- Joins a servo to a turntable or an arm tube's clamp. Datum: the centre of the mounting face.
- Servo side: flat lands on two opposite faces, 35.3 mm apart, with 2-56 threads 9.525 mm either side of centre. Between them a field 12.4 mm wide stands 1.5 mm proud.
- The servo's body starts up to 3.3 mm nearer the mounting face than those threads. A lead with a 4.8 mm bend radius turns in the space behind it.
- Mounting side: four 2-56 screws on a 16.7 mm circle, round an 8 mm opening for a screw head. On the turntable, two 2 mm pins share that circle, midway between screws.
- A 12.4 x 3.9 mm plug must pass through the mounting face.
- A 6 mm wide clip hooks over the sides, 24 mm apart, 6.8 mm up.
- Worst load: 2.8 N m about the servo's shaft.
- 1,500 a year.

A U of sheet reaches both servo faces in one piece. I use 1.5 mm 5052-H32, laser-cut and bent to a 1.5 mm inside radius. This thickness brings the flanges level with the servo's raised field.

The flanges stand 35.6 mm apart, 0.3 mm over the lands, and the screws draw them in. Each ends in two tabs, with a 12.8 mm gap for the field.

The screws sit 15 mm up, which leaves 10.2 mm between web and servo for the lead to turn. At 2.8 N m each flange takes half, so each screw carries 1.4 / 0.01905 = 73 N. On 1.5 mm sheet that is about 22 MPa of bearing pressure.

The plug slot, 13.8 x 5 mm, lies on the diagonal that the screws and pins leave free. The pin holes are in every bracket, so one part serves all three places. Notches 0.5 mm deep locate the clips.

The part in CadQuery (millimetres):

```python
"""Narrow bracket. Fits the end of a servo, or one half of its side."""

import cadquery as cq

INCH = 25.4
UNC2_CLEAR = 2.4
SPRING_PIN_D = 2
PATTERN_R = 16.7 / 2
PATTERN_BORE = 8
PLUG_SLOT = (13.8, 5, 1.6)  # long, wide, corner: across the bore of each web and clamp, it passes a bus plug nose first
SERVO_H = 38.3
FIELD = SERVO_H / 2  # the raised middle of each broad face
SHEET = 1.5  # brackets lie flush on the lands beside the field
LAND = FIELD - SHEET
GRID = 0.75 * INCH / 2  # from the centre line to the inserts in the lands
BRACKET_W = 25
BRACKET_PLAY = 0.3  # over the servo's lands; the screws draw the flanges in
BRACKET_IN = LAND + BRACKET_PLAY / 2
WAIST = 1.2  # the web's edges step in between the bends
NARROW_REACH = 15  # from the web to the screws
TAB_OVER, TAB_UNDER, TAB_EDGE, TAB_ROUND = 3.1, 3.5, 6.4, 2
NOTCH_DEPTH, NOTCH_W = 0.5, 6.4  # in each edge of a flange, for the clip
CLIP_ON_BRACKET = 6.8
SIDES = (-1, 1)


def channel(inside, wide, high, thick=SHEET):
    """A U of sheet, 'inside' from the middle to each flange, bent to a radius of its thickness."""
    outer = (
        cq.Workplane("XY")
        .box(2 * (inside + thick), wide, high, centered=(True, True, False))
        .edges("|Y and <Z")
        .fillet(2 * thick)
    )
    inner = (
        cq.Workplane("XY", origin=(0, 0, thick))
        .box(2 * inside, wide + 2, high, centered=(True, True, False))
        .edges("|Y and <Z")
        .fillet(thick)
    )
    return outer.cut(inner)


def plug_slot():
    """On the diagonal that the screws and pins leave free."""
    long, wide, corner = PLUG_SLOT
    return (
        cq.Workplane("XY")
        .box(long, wide, 4 * SHEET)
        .edges("|Z")
        .fillet(corner)
        .rotate((0, 0, 0), (0, 0, 1), 45)
    )


outside = BRACKET_IN + SHEET
result = channel(BRACKET_IN, BRACKET_W, NARROW_REACH + TAB_OVER)

# Tabs lie on the servo's lands; the gaps between them take its field.
gap = (
    cq.Workplane("XY", origin=(0, 0, NARROW_REACH - TAB_UNDER))
    .box(2 * outside + 2, 2 * TAB_EDGE, NARROW_REACH, centered=(True, True, False))
    .edges("|X and <Z")
    .fillet(SHEET / 2)
)
result = result.cut(gap).edges("|X and >Z").fillet(TAB_ROUND)

screw_holes = (
    cq.Workplane("YZ")
    .pushPoints([(i * GRID, NARROW_REACH) for i in SIDES])
    .circle(UNC2_CLEAR / 2)
    .extrude(outside + 1, both=True)
)
clip_notches = (
    cq.Workplane("YZ")
    .pushPoints([(i * BRACKET_W / 2, CLIP_ON_BRACKET) for i in SIDES])
    .rect(2 * NOTCH_DEPTH, NOTCH_W)
    .extrude(outside + 1, both=True)
)
result = result.cut(screw_holes).cut(clip_notches)

# The hole pattern, and the waist in each edge.
bore = cq.Workplane("XY").circle(PATTERN_BORE / 2).extrude(2 * SHEET)
pattern = (
    cq.Workplane("XY")
    .polarArray(PATTERN_R, 0, 360, 4)
    .circle(UNC2_CLEAR / 2)
    .extrude(2 * SHEET)
)
pin_holes = (
    cq.Workplane("XY")
    .polarArray(PATTERN_R, -45, 360, 2)
    .circle(SPRING_PIN_D / 2)
    .extrude(2 * SHEET)
)
result = result.cut(bore).cut(plug_slot()).cut(pattern).cut(pin_holes)

half = BRACKET_IN - 2 * SHEET
for j in SIDES:
    waist = (
        cq.Workplane("XY")
        .polyline([
            (-half, j * BRACKET_W / 2),
            (WAIST - half, j * (BRACKET_W / 2 - WAIST)),
            (half - WAIST, j * (BRACKET_W / 2 - WAIST)),
            (half, j * BRACKET_W / 2),
        ])
        .close()
        .extrude(2 * SHEET)
    )
    result = result.cut(waist)
```
